A ferrite transformer of about 0.6 kg is held on the steel floor of a portable power unit by a steel strap bent over it. Ferrite is brittle, and fired cores vary in size. A soft layer is needed below the core and another above it.

- Core pair: 65 mm high, give or take 0.6 mm. Its top and bottom faces are 27 x 65 mm.
- The strap's inside is 69.2 mm above the floor. It is 67 mm wide between its legs, with 1 mm inside bends.
- The layers must keep the two core halves pressed together at every core height, and stop the transformer from shifting when the unit is carried.
- The core runs warm.
- Two to a unit, so 8,000 a year.

The strap has a fixed height, so the cushions must absorb the whole spread of the cores. The room left over is 69.2 - 65 = 4.2 mm, or 2.1 mm for each cushion, and it varies between 1.8 and 2.4 mm. A sheet 3 mm thick is then squeezed by 20% at the lowest core and 40% at the highest, so it always presses and never goes solid.

I use firm EPDM sponge, which stands the core's warmth. It is self-adhesive on both faces, so it grips the core and the steel and keeps the transformer from creeping sideways.

The outline is 27 x 62 mm with 1 mm corners, cut in one stroke of a steel-rule die. The width is that of the core, which spreads the strap's pressure over the brittle face. The length stops 1.5 mm short of each end of the core, clear of the strap's inside bends. The same piece serves above and below.

CAD program (OpenSCAD, mm):

```openscad
// Transformer cushion.

$fn = 96;

CUSHION_T = 3;
CORE_W = 65;
CORE_T = 27;
CUSHION_SIZE = [CORE_T, CORE_W - 3];
CUSHION_R = 1;

// A centred rectangle, its corners rounded to r.
module centred(size, r) {
    offset(r = r)
        square([size.x - 2 * r, size.y - 2 * r], center = true);
}

linear_extrude(height = CUSHION_T)
    centred(CUSHION_SIZE, CUSHION_R);
```
